The outer core of an external-rotor fan motor is a stack of 61 identical sheets, 30.5 mm high. It turns with a 0.3 mm air gap round a 67.4 mm stator that has 16 slots. Aluminium alloy is cast through and round the stack to form a cage, which needs 22 bars of 24 mm² each, and a jacket at least 1.5 mm thick that ends at 92 mm diameter. The stack has to stay together on its way to the casting die, and 3.05 million sheets are needed a year.

The air gap sets the finished bore at 68 mm, and the jacket sets the outside at 89 mm. Between them go the bars and enough iron behind them to carry the flux.

Each bar hole is 4 mm deep radially and 6.5 mm wide, with 1.5 mm corners, which gives the 24 mm². Lying flat like this, the bars leave 5.75 mm of iron outside them and teeth about 4 mm wide. The holes are closed towards the bore by a 0.75 mm bridge, so the molten alloy can't run into the air gap. Twenty-two bars against 16 slots keep the teeth from all lining up and locking at a start.

The sheet is M400-50A, 0.5 mm, insulated. It is pierced 0.125 mm a side under size, because the bore is finished in the casting, true to the axis. Four pegs at 41.5 mm radius, in the outer iron, interlock the stack.

CAD program (FreeCAD, mm):

```python
"""Rotor lamination, drawn with its bore as finished in the casting, 68 mm; the die pierces it at 67.75 mm."""

import FreeCAD as App
import Part
from FreeCAD import Vector

LAM_T = 0.5
STATOR_D = 67.4
AIR_GAP = 0.3
PEGS = 4
PEG_D = 2.5
PEG_H = 0.3
ROTOR_PEG_R = 41.5
ROTOR_LAM_D = 89
BARS = 22
BAR_R = 36.75
BAR_H, BAR_W, BAR_CORNER_R = 4, 6.5, 1.5  # 24 mm2: the cage is sized for the conductivity of the die-casting alloy
ROTOR_BORE = STATOR_D + 2 * AIR_GAP


def polar_array(shape, radius, count):
    moved = shape.translated(Vector(radius, 0, 0))
    return [
        moved.rotated(Vector(0, 0, 0), Vector(0, 0, 1), i * 360 / count)
        for i in range(count)
    ]


def interlocked(sheet, radius, height):
    """Pegs above, pits below."""
    pits = polar_array(Part.makeCylinder(PEG_D / 2, PEG_H), radius, PEGS)
    pegs = [pit.translated(Vector(0, 0, height)) for pit in pits]
    return sheet.cut(pits).fuse(pegs)


height = LAM_T
bore = ROTOR_BORE

bar = Part.makeBox(BAR_H, BAR_W, height, Vector(-BAR_H / 2, -BAR_W / 2, 0))
bar = bar.makeFillet(
    BAR_CORNER_R,
    [e for e in bar.Edges if abs(e.tangentAt(e.FirstParameter).z) > 0.9],
)
bars = polar_array(bar, BAR_R, BARS)
lamination = (
    Part.makeCylinder(ROTOR_LAM_D / 2, height)
    .cut(Part.makeCylinder(bore / 2, height))
    .cut(bars)
)

result = interlocked(lamination, ROTOR_PEG_R, height)
Part.show(result)
```
